A falling drone lands on the underside of its airbag, which holds 0.5 bar; the outer skin of that lower half is wanted, 300 a year. Measured in mm from the floor under the rotors' centre (x right, y forward, z up), it meets the upper outer skin along a waist at z 112, a rounded hexagon with corners at (0, 172), (±126, 112), (±138.5, -72) and (0, -181.5). Six windows, shared with the inner skin, lie under these corners and run from z 88 to 90 in to z 37, ending at (0, 69), (±46, 43), (±43, -2) and (0, -61). Centred at (0, 20) underneath are an 11.4 mm relief valve and a bonded landing plate, whose ring is 38 mm across and 6.25 mm high and stands on the floor, while the inner skin's hub lies at z 51; the skin must fold into a small chamber.

Landing travel comes from the depth between the two skins, so this one reaches as low as the landing plate allows. Its hub is flat at z 6.5 out to a radius of 32 mm, almost 45 mm below the inner skin, and gives valve and plate an even seat. The valve's hole is 12 mm.

The shape is one deep bowl, heat moulded from 0.25 mm nylon knit with a TPU film on the gas side. A knit follows such depth, where a weave would not. Even at a radius of 100 mm, 0.05 N/mm² pulls with only 5 N/mm, against the 16 that the cloth bears.

Between the windows, the arms hang 20 mm below their edges half way in and 26 mm near the hub, so they join it at nearly full depth. The windows have 3.2 mm lips for weld and stitches. The waist has a plain edge, which butts against the upper skin.

The model, in build123d:

```python
"""Outer bottom panel."""

import functools
import math
from collections import defaultdict
from build123d import *

DECK_Z = 106  # top of the skeleton's deck
ROTOR_Z = DECK_Z + 29  # plane of the blades
HUB_Y = 20  # gas outlet and middle of the bag's hub
CLOTH = 0.25  # nylon knit, heat moulded, with a TPU film on its gas side; it bears 16 N/mm
SEAM_LIP = 3.2
RING_Z, WAIST_Z = 202, 112
SPLIT, SPLIT_ANGLE = (95.5, 5.5, 199), 4.5  # the ring parts in its two side creases, square to its run, into a front and a rear hood of three struts each
CAP_R = 8
CAP_L = 9
CAP_NOSE = 1.2
CAP_DRAFT = 1
OPENING = [(0, 93.5), (26.5, 88.5), (47.5, 80.5), (63.5, 73.5), (76, 64.5), (89, 40), (87.5, 5), (82, -26.5), (72, -53.5), (58.5, -69), (42.5, -81), (23, -90), (0, -93.5)]
ARCHES = [  # upper edge of the front, side and rear window, from corner to corner
    [(12, 152, ROTOR_Z), (15, 135, 164), (22, 117.5, 186), (35.5, 102, 194), (54, 96, 196), (72, 96, 194), (87.5, 96, 186), (99, 102, 164), (111.5, 109.5, ROTOR_Z)],
    [(124, 92, ROTOR_Z), (115.5, 81, 164), (108, 68.5, 186), (106, 40, 194), (103, 6, 196), (102, -19, 194), (107, -39.5, 186), (115.5, -48, 164), (126.5, -55.5, ROTOR_Z)],
    [(122.5, -80, ROTOR_Z), (107, -75, 164), (92.5, -74, 186), (75.5, -80, 194), (56.5, -91, 196), (39, -104.5, 194), (26, -120.5, 186), (18, -143, 164), (17, -165, ROTOR_Z)]]
SILLS = [[(42, 147, 128), (65.5, 137, 127), (88.5, 123, 128)], [(128.5, 56, 127), (129, 18, 126), (127.5, -20, 127)], [(105, -108, 127), (81, -133, 126), (49.5, -157, 128)]]
WAIST = [(0, 172), (9, 170.5), (18, 167), (39, 161), (64, 151), (90, 135), (110, 122.5), (119, 118), (126, 112), (131, 103), (134, 90), (139, 57), (142, 18),
         (141, -20), (139, -47), (139, -60), (138.5, -72), (135.5, -81), (129, -92), (112, -117), (86, -145), (53, -164), (25, -175), (12, -179.5), (0, -181.5)]
LOWER_ARMS = [  # both edges of the front, side and rear arm, from the head of a lower window to its tip at the hub; the hub runs on under the chamber and the battery
    ([(0, 138, 90), (6, 137, 89), (12, 133, 85), (18, 123, 75), (20, 107, 59), (18, 90, 45), (11, 75, 38), (0, 69, 37)],
     [(102, 94, 88), (97, 101, 86), (90, 105, 81), (81, 106, 72), (68, 99, 59), (57, 78, 45), (47, 57, 38), (46, 43, 37)]),
    ([(102, 94, 88), (107, 87, 86), (110, 77, 82), (108, 62, 73), (96, 49, 59), (78, 42.5, 45), (61, 39.5, 38), (46, 43, 37)],
     [(113, -60, 88), (114, -50, 86), (113, -38, 82), (108, -22, 73), (94, -8.5, 59), (75, 0, 45), (56, 5, 38), (43, -2, 37)]),
    ([(113, -60, 88), (112, -71, 87), (108, -87, 83), (97, -105, 74), (74, -100.5, 59), (62, -64, 45), (48, -28, 38), (43, -2, 37)],
     [(0, -157, 90), (13.5, -156.5, 89), (27, -151, 85), (36, -134, 75), (28, -108, 59), (20, -84, 45), (13, -67, 38), (0, -61, 37)])]
RING_SWELL, NODE_SWELL = 0.5, 20  # half depth of the ring as a share of its width, and of its nodes
STRUT_SWELL = [(12, 11, 10, 9), (10, 7, 9.5, 2.5), (11, 7, 11, 1.2), (13, 12, 11, 8.5)]  # outward and inward, half way up and at the foot, where a web holds it 12 deep if a rotor passes
ARM_SWELL = [(17, 20), (12.5, 26)]  # above and below the seams, half way and at the root
KEEL_Z = [72, 69, 59, 47, 38]  # underside of the waist ring, from a corner to the middle of a side
CREASES = [(1, 0, 3)]  # point of the opening, window and point of its arch between which the ring is creased
CREASE_DEPTH, PUCKER, PUCKER_Z = 1.6, 0.045, 55  # above that height the lower windows' edges gather in folds, by this share of their length
HUB_RIM, HUB_FLAT = (32, 30, 32, 30, 31, 38, 52), (32, 37)  # radii of its crown, every 30 degrees from the nose, and of its flat middle below and above
CHAMBER_Z = 52
TIE_T = 0.5
HUB_TOP, HUB_BOTTOM, INLET_R, VALVE_HOLE_R = CHAMBER_Z - TIE_T - CLOTH, 6.5, 18, 6
NECK_T = 0.3


def spot(p):
    return tuple(round(v, 3) + 0.0 for v in p)


def blend(*terms):
    """The sum of weight, point, weight, point ..."""
    return tuple(sum(w * p[k] for w, p in zip(terms[::2], terms[1::2])) for k in range(3))


def mean(points):
    return tuple(sum(axis) / len(points) for axis in zip(*points))


def ease(value, zero, one):
    """0 at zero and 1 at one, with a smooth step between."""
    t = min(max((value - zero) / (one - zero), 0), 1)
    return t * t * (3 - 2 * t)


def rib(seam, middle, crown):
    """A quarter of an oval from a seam to the crown of a tube with that middle."""
    return [seam, blend(0.79, seam, -0.41, middle, 0.62, crown), crown]


def cells(ribs):
    """The four-sided cells between neighbouring ribs."""
    return [tuple(map(spot, (a[k], b[k], b[k + 1], a[k + 1]))) for a, b in zip(ribs, ribs[1:]) for k in range(len(a) - 1)]


def both_sides(quads):
    return quads + [tuple(spot((-x, y, z)) for x, y, z in q[::-1]) for q in quads]


def neighbours(quads):
    """For each point of a net: the next two points of each of its cells, and its neighbours along a rim."""
    fans, rims = defaultdict(list), defaultdict(list)
    sides = {(q[k - 1], q[k]) for q in quads for k in range(4)}
    for q in quads:
        for k in range(4):
            fans[q[k - 2]].append((q[k - 1], q[k]))
            if (q[k], q[k - 1]) not in sides:
                rims[q[k]].append(q[k - 1])
                rims[q[k - 1]].append(q[k])
    return fans, rims


def on_surface(net, fans, rims, corners):
    """Where the smooth (Catmull-Clark) surface of a net passes each of its points."""
    return {v: p if v in corners else blend(2 / 3, p, 1 / 3, mean([net[u] for u in rims[v]])) if v in rims else
            blend((n := len(fans[v])) / (n + 5), p, 4 / (n + 5), mean([net[e] for e, _ in fans[v]]), 1 / (n + 5), mean([net[f] for _, f in fans[v]])) for v, p in net.items()}


def smooth(quads, corners=()):
    """A smooth skin through a net of cells: a grid of 5 x 5 point numbers for each cell, and the points."""
    number = {p: k for k, p in enumerate(dict.fromkeys(p for q in quads for p in q))}
    aim, corners = {k: p for p, k in number.items()}, {number[p] for p in number if spot((abs(p[0]), *p[1:])) in map(spot, corners)}
    grids = [[[number[a], number[b]], [number[d], number[c]]] for a, b, c, d in quads]
    net = dict(aim)
    for level in range(3):
        quads = [(g[i][j], g[i][j + 1], g[i + 1][j + 1], g[i + 1][j]) for g in grids for i in range(len(g) - 1) for j in range(len(g) - 1)]
        fans, rims = neighbours(quads)
        for _ in range(0 if level else 25):
            net = {v: blend(1, net[v], 1, aim[v], -1, p) for v, p in on_surface(net, fans, rims, corners).items()}
        if level == 2:
            return grids, on_surface(net, fans, rims, corners)
        beside = defaultdict(list)
        finer = {frozenset(q): mean([net[v] for v in q]) for q in quads}
        for q in quads:
            for k in range(4):
                beside[frozenset((q[k - 1], q[k]))].append(finer[frozenset(q)])
        finer |= {e: mean([net[v] for v in e] + (middles if len(middles) == 2 else [])) for e, middles in beside.items()}
        for v, p in net.items():
            n = len(fans[v])
            finer[frozenset([v])] = p if v in corners else blend(0.75, p, 0.25, mean([net[u] for u in rims[v]])) if v in rims else \
                blend(1 - 1.75 / n, p, 1.5 / n, mean([net[e] for e, _ in fans[v]]), 0.25 / n, mean([net[f] for _, f in fans[v]]))
        number = {key: k for k, key in enumerate(finer)}
        steps = range(2 * len(grids[0]) - 1)
        grids = [[[number[frozenset(g[a // 2][b // 2] for a in (i, i + 1) for b in (j, j + 1))] for j in steps] for i in steps] for g in grids]
        net, corners = dict(enumerate(finer.values())), {number[frozenset([v])] for v in corners}


def poles(row):
    """Control points of the curve through two or five points."""
    weights = [(-13 / 12, 4, -3, 4 / 3, -1 / 4), (13 / 18, -32 / 9, 20 / 3, -32 / 9, 13 / 18), (-1 / 4, 4 / 3, -3, 4, -13 / 12)]
    return list(row) if len(row) == 2 else [row[0], *(blend(*(t for pair in zip(w, row) for t in pair)) for w in weights), row[4]]


def patch(rows):
    return Face.make_bezier_surface([poles(column) for column in zip(*(poles([tuple(p) for p in row]) for row in rows))])


def rim_runs(grids):
    """The free sides of a skin's grids, five point numbers each, sorted into closed loops."""
    runs = [r for g in grids for r in (g[0], [row[-1] for row in g], g[-1][::-1], [row[0] for row in g[::-1]])]
    twice = {(r[-1], r[0]) for r in runs}
    free, loops = {r[0]: r for r in runs if (r[0], r[-1]) not in twice}, []
    while free:
        loops.append([free.popitem()[1]])
        while loops[-1][-1][-1] in free:
            loops[-1].append(free.pop(loops[-1][-1][-1]))
    return loops


def sewn(faces):
    return Solid(Shell(faces)).fix()


def strut_rib(corner, row, inner):
    """From each of a strut's edges to its middle. corner: 0 nose to 3 tail; row: 0 its foot, 1 half way up, 2 the node of the ring."""
    ahead, behind = ARCHES[max(corner - 1, 0)][-1 - row], ARCHES[min(corner, 2)][row]
    ahead, behind = ((-behind[0], *behind[1:]) if corner == 0 else ahead), ((-ahead[0], *ahead[1:]) if corner == 3 else behind)
    if row == 2:
        edges = [ahead, behind, (*OPENING[4 * corner], RING_Z)]
        swell = Vector(0, 0, -NODE_SWELL if inner else NODE_SWELL)
    else:
        edges = [ahead, behind]
        out = (Vector(mean(edges)[:2]) - Vector(OPENING[4 * corner])).normalized()
        swell = (out + Vector(0, 0, 0.5 * row)).normalized() * (STRUT_SWELL[corner][2 * (1 - row) + inner] * (-1 if inner else 1))
    return [rib(p, mean(edges), blend(1, mean(edges), 1, tuple(swell))) for p in edges]


RING_AXIS = Vector(0, 1, 0).rotate(Axis.Z, -SPLIT_ANGLE)


def past_split(p):
    """How far a point lies ahead of the ring's split on its side."""
    return (Vector(abs(p[0]), p[1], p[2]) - SPLIT).dot(RING_AXIS)


def near_split(p, reach):
    return p[2] > SPLIT[2] - CAP_R - 1 and abs(past_split(p)) < reach


def cap_radius(along):
    return CAP_R - (CAP_L - abs(along)) * math.tan(math.radians(CAP_DRAFT))


CUFFS = [[tuple(RING_AXIS * along + RING_AXIS.cross(Vector(0, 0, s * cap_radius(along))) + SPLIT) for s in (-1, 1)] for along in (CAP_L, CAP_NOSE, -CAP_NOSE, -CAP_L)]  # both seams, round the two caps


def crown_cells(inner):
    """The two halves of the upper ring, and their struts."""
    quads = []
    for s, arch in enumerate(ARCHES):
        spans = [[(*OPENING[4 * s + k], RING_Z), arch[2 + k]] for k in (1, 2, 3)]
        ring = [[rib(p, mean(edges), blend(1, mean(edges), math.dist(*edges) * (-RING_SWELL if inner else RING_SWELL), (0, 0, 1))) for p in edges]
                for edges in ([spans[0], *CUFFS, spans[2]] if s == 1 else spans)]
        quads += cells([strut_rib(s, 2, inner)[2], *(r[0] for r in ring), strut_rib(s + 1, 2, inner)[2]])
        quads += cells([*(strut_rib(s + 1, row, inner)[0] for row in (0, 1, 2)), *(r[1] for r in ring[::-1]), *(strut_rib(s, row, inner)[1] for row in (2, 1, 0))])
    return [q for q in quads if not near_split(mean(q), CAP_NOSE)]


def sill_line(s, inner):
    return [*strut_rib(s, 0, inner)[1][::-1], *SILLS[s], *strut_rib(s + 1, 0, inner)[0]]


def upright_rib(seam, crown, tilt=0.0):
    return rib(seam, (*crown[:2], seam[2] + tilt * (crown[2] - seam[2])), crown)


def bowl_cells(inner):
    """The waist ring, the six lower arms and the hub."""
    quads, hub_z = [], HUB_TOP if inner else HUB_BOTTOM
    for s, (ahead, behind) in enumerate(LOWER_ARMS):
        rim = sill_line(s, True) if inner else [(*p, WAIST_Z) for p in WAIST[8 * s:8 * s + 9]]
        keel = []
        for top, low, z in zip(rim, [*ahead[:4], mean([ahead[4], behind[4]]), *behind[3::-1]], KEEL_Z + KEEL_Z[-2::-1]):
            keel.append((*mean([top, low])[:2], 0.62 * top[2] + 0.38 * low[2] if inner else z))
        spine = [blend(0.5, ahead[k], 0.5, behind[k], above if inner else -below, (0, 0, 1)) for k, (above, below) in zip((5, 6), ARM_SWELL)]
        hub, hole = ([(r * math.sin(a), HUB_Y + r * math.cos(a), hub_z + max(r - HUB_FLAT[inner], 0) * (-0.1 if inner else 0.2)) for r, a in zip(radii, (math.radians(60 * s + 30 * k) for k in range(3)))]
                     for radii in (HUB_RIM[2 * s:], [INLET_R + NECK_T + 0.3 if inner else VALVE_HOLE_R] * 3))
        quads += cells([[p, c] if inner else upright_rib(p, c) for p, c in zip(rim, keel)])
        for edge, crowns, way in ((ahead, [*keel[:5], *spine], -1), (behind, [*keel[:3:-1], *spine], 1)):
            ribs = [upright_rib(p, c, 0.3 * (inner and k < 5)) for k, (p, c) in enumerate(zip(edge, crowns))]
            quads += cells([*ribs, upright_rib(edge[7], hub[1 + way])][::way])
            quads += cells([[spine[1], hub[1]], [hub[1 + way], mean([hole[1 + way], hub[1 + way]])]][::way])
        quads += cells([[mean([h, o]) if k != 1 else h, o] for k, (h, o) in enumerate(zip(hub, hole))])
    return quads


PANELS = {"outer top": 1, "inner top": -1, "inner tail": -1, "inner bottom": 1, "outer bottom": -1}  # the way that each panel's air side looks
RIM_CORNERS = [arch[k] for arch in ARCHES for k in (0, -1)] + CUFFS[1] + CUFFS[2]


@functools.cache
def panel_net(name):
    """A panel's grids, their points, the way to the air side at each, and the sense in which its rims run."""
    inner = "inner" in name
    quads = bowl_cells(inner) if "bottom" in name else crown_cells(inner)
    if name in ("inner top", "inner tail"):
        quads = [q for q in quads if (past_split(q[0]) < 0) == ("tail" in name)]
    if name == "outer top":
        quads += [q for s in range(3) for q in cells([upright_rib((*w, WAIST_Z), p, 0.3) for w, p in zip(WAIST[8 * s:], sill_line(s, False))][::-1])]
    grids, points = smooth(both_sides(quads), RIM_CORNERS)
    if "bottom" in name:  # the hub is flat, for the neck and the lid
        points = {v: (x, y, z + ((HUB_TOP if inner else HUB_BOTTOM) - z) * ease(math.hypot(x, y - HUB_Y), HUB_FLAT[inner] + 8, HUB_FLAT[inner])) for v, (x, y, z) in points.items()}
    for v in {v for g in grids if near_split(points[g[2][2]], CAP_L) for row in g for v in row}:  # the cuffs are round
        along = past_split(points[v])
        x, y, z = RING_AXIS * along + SPLIT
        axis = (math.copysign(x, points[v][0]), y, z)
        share = cap_radius(along) / math.dist(points[v], axis)
        points[v] = blend(share, points[v], 1 - share, axis)
    points, normal = {v: Vector(p) for v, p in points.items()}, defaultdict(Vector)
    for g in grids:
        for i in range(4):
            for j in range(4):
                area = (points[g[i + 1][j + 1]] - points[g[i][j]]).cross(points[g[i + 1][j]] - points[g[i][j + 1]]).normalized()
                for v in (g[i][j], g[i][j + 1], g[i + 1][j], g[i + 1][j + 1]):
                    normal[v] += area
    turn = math.copysign(1, sum(n.Z for n in normal.values()))
    return grids, points, {v: n.normalized() * (turn * PANELS[name]) for v, n in normal.items()}, turn


@functools.cache
def seam(a, b):
    """For each point that the rims of two panels share: its number in the one, and in the other."""
    ours, theirs = ({v: tuple(panel_net(name)[1][v]) for runs in rim_runs(panel_net(name)[0]) for run in runs for v in run} for name in (a, b))
    return {v: u for v, p in ours.items() for u, q in theirs.items() if math.dist(p, q) < 0.01}


LIP_SEAMS = {"outer top": ("inner top", "inner tail", "inner bottom"), "inner top": ("outer top",), "inner tail": ("outer top",), "inner bottom": ("outer top", "outer bottom"),
             "outer bottom": ("inner bottom",)}


@functools.cache
def panel_skin(name):
    """Grids, the points of the gas side and of the air side, the rims' runs, and for their points the way out of the panel and, where there is a seam lip, the way to its air side."""
    (grids, points, normal, turn), up = panel_net(name), PANELS[name]
    gas, rims = dict(points), rim_runs(grids)
    lips = {v: (other, u) for other in LIP_SEAMS[name] for v, u in seam(name, other).items()}
    sill, arch = (seam(name, "inner bottom"), seam(name, "inner top") | seam(name, "inner tail")) if name == "outer top" else ({}, {})
    if name == "outer top":
        for v in gas.keys() - arch:
            for k, s, j in CREASES:
                a, b, at = Vector(OPENING[k]), Vector(ARCHES[s][j][:2]), Vector(abs(gas[v].X), gas[v].Y)
                share = (at - a).dot(b - a) / (b - a).length ** 2
                if gas[v].Z > RING_Z - 4 and 0.02 < share < 0.98:
                    gas[v] = gas[v] - Vector(0, 0, CREASE_DEPTH * math.sin(math.pi * share) ** 0.5 * math.exp(-((at - a - (b - a) * share).length / 3) ** 2))
    air, way, rise = {v: p + normal[v] * CLOTH for v, p in gas.items()}, {}, {}
    for runs in rims:
        loop = [v for run in runs for v in run[:-1]]
        for k, v in enumerate(loop):
            ends = [(points[loop[(k + n) % len(loop)]] - points[loop[(k + n - 1) % len(loop)]]).normalized() for n in (0, 1)]
            outs, level = [Vector(e.Y, -e.X).normalized() * turn for e in ends], Vector(normal[v].X, normal[v].Y)
            way[v], ring_end = (outs[0] + outs[1]) / 2, near_split(tuple(points[v]), CAP_NOSE + 0.1)
            if v not in lips:
                if level.length > 0.4 and not ring_end:
                    air[v] = gas[v] + level * (CLOTH / level.length ** 2)
                continue
            if "inner" in name:  # its lip lies against the outer skin's
                other, u = lips[v]
                way[v], rise[v] = panel_skin(other)[4][u], -panel_skin(other)[5][u]
            elif ring_end:  # the lip is cut square
                way[v], rise[v] = max(outs, key=lambda out: abs(out.X)), Vector(0, 0, 1)
            elif v in sill and v in arch:  # a window's corner is mitred
                low = loop[(k + 1) % len(loop)] in sill
                way[v], rise[v] = ends[low] * (1.2 if low else -1.2) + Vector(0, 0, 1), -outs[low]
            elif v in sill:  # the lip stands up, and beside a corner it leans with the mitre
                way[v], rise[v] = Vector(0, 0, 1), -way[v].normalized()
                for corner in (loop[(k + n) % len(loop)] for n in (1, -1)):
                    way[v] += (points[v] - points[corner]).normalized() * (0.3 * (corner in arch))
            else:  # the lip lies level, and beside a corner it twists toward the sill
                for corner, beyond in ((loop[(k + n) % len(loop)], loop[(k + 2 * n) % len(loop)]) for n in (1, -1)):
                    way[v] += (points[beyond] - points[corner]).normalized() * (corner in sill)
                way[v], rise[v] = way[v].normalized(), way[v].cross(ends[0] + ends[1]).normalized() * (turn * up)
            air[v] = gas[v] + (normal[v] + rise[v]) * (CLOTH / max(1 + normal[v].dot(rise[v]), 0.8))
    for g in sides_of(name):
        v = g[0][1]
        if v in lips and "bottom" in name and "bottom" in lips[v][0] and points[g[0][2]].Z > PUCKER_Z:
            for k, row in enumerate(g):
                fold = way[v] * (PUCKER * (points[g[0][4]] - points[g[0][0]]).length * (1 - k / 4) ** 2)
                gas[row[1]], air[row[1]] = gas[row[1]] + fold, air[row[1]] + fold
    return grids, gas, air, rims, way, rise


def sides_of(name):
    """Every grid of a panel, once from each of its sides and in both senses."""
    return [g for cell in panel_net(name)[0] for turned_cell in (cell, list(zip(*cell))) for rows in (turned_cell, turned_cell[::-1]) for g in (rows, [row[::-1] for row in rows])]


name = "outer bottom"

grids, gas, air, rims, way, rise = panel_skin(name)
faces = [patch([[side[v] for v in row] for row in g]) for g in grids for side in (gas, air)]
for runs in rims:
    for run in runs:
        sections = [[gas[v], *(gas[v] + way[v] * SEAM_LIP + rise[v] * h for h in (0, CLOTH) if v in rise), air[v]] for v in run]
        lines = list(zip(*(s if run[2] in rise else (s[0], s[-1]) for s in sections)))
        faces += [patch(pair) for pair in zip(lines, lines[1:])]
        faces += [patch([s[:2], s[:1:-1]]) for s in sections if len(s) > len(lines)]  # where a lip ends
with BuildPart() as panel:
    add(sewn(faces))

result = panel.part
```
